In a plate dispenser, a motor under the deck moves a carrier through a pinion. This part is fixed in the carrier and turns the pinion's motion into travel.

Distances are from the outer end of its seat in the carrier, a 5 mm bore 16 mm deep:
- an M3 set screw enters the seat from above at 5 mm, square to the pinion's direction;
- the pinion, on the right as seen from that end, meshes anywhere from 46 to 199 mm;
- pinion: module 0.8, 36 teeth, 20°, teeth thinned by 0.1 mm, axis 16.1 mm from the seat's axis;
- a fixed cheek stands behind the part, opposite the pinion, 2.7 mm from the seat's axis;
- the part passes over a block 3.2 mm below its axis and under a bridge 4 mm above;
- at full travel, all of it beyond 140.5 mm sticks out of the machine's open side.

The motor gives 0.18 N m. Some play is fine, as positions can be approached from one side. The deck gets wet with water and ethanol. Quantity: 500 a year.

A round bar fits the bored seat directly, so I cut the teeth straight into 5 mm stainless 303, sawn to 204.5 mm. It needs no separate holder and stands the wet deck.

The pitch line lies 1.7 mm off the bar's axis, which matches 16.1 less the pinion's 14.4 mm radius. The gaps go 1.8 mm deep and leave 3.2 mm of bar. They run from about 40 to 203 mm, a little past the mesh at both ends. Each gap is 0.1 mm wide of nominal, which with the pinion's thinning gives 0.2 mm of play.

The push is 0.18 / 0.0144 = 12.5 N, and the teeth part with 12.5 x tan 20° = 4.5 N. At 183 mm from the seat that would bend even an uncut bar 1.5 mm, so it relies on the cheek, 0.2 mm behind it. A flat 0.5 mm deep under the set screw keeps the teeth facing the pinion.

At full travel the last 64 mm of the bar stand outside the machine, where a hand can meet them. Left as sawn, the end would be sharp, and its last tooth is only 0.45 mm thick at the tip, so I round the end's rim by 0.2 mm. That leaves 0.25 mm of the tip, which is enough, as the pinion never pushes on this tooth.

The model, in CadQuery:

```python
"""Rack, along x: the seat's outer end is at x = 128, the free end at x = -76.5. The pinion lies toward +y; z is up."""

import math
import cadquery as cq

FLAT = 0.5
RAIL_D = 5
CARRIER_X = (-1, 128)
RACK_SCREW_X = 123
MODULE = 0.8
BACKLASH = 0.1
PINION_X = -60
RACK_X, RACK_GAPS = (-76.5, CARRIER_X[1]), range(-6, 60)
RACK_PITCH_Y = RAIL_D / 2 - MODULE
FLAT_L = 4

flank, pitch = math.tan(math.radians(20)), math.pi * MODULE
half = pitch / 4 + BACKLASH / 2
gap = [
    (s * (half + y * flank), y)
    for s, y in ((-1, -1.25 * MODULE), (1, -1.25 * MODULE), (1, 1), (-1, 1))
]
gaps = (
    cq.Sketch()
    .push([(PINION_X + k * pitch, RACK_PITCH_Y) for k in RACK_GAPS])
    .polygon(gap + gap[:1])
)

rack = (
    cq.Workplane("YZ")
    .workplane(offset=RACK_X[0])
    .circle(RAIL_D / 2)
    .extrude(RACK_X[1] - RACK_X[0])
    .faces("<X")
    .edges()
    .fillet(0.2)  # a hand can meet this end
    .cut(cq.Workplane("XY").placeSketch(gaps).extrude(RAIL_D, both=True))
    .cut(  # keeps the teeth toward the pinion
        cq.Workplane("XY", origin=(RACK_SCREW_X, 0, RAIL_D / 2 - FLAT))
        .box(FLAT_L, RAIL_D, 1, centered=(True, True, False))
    )
)

result = rack
```
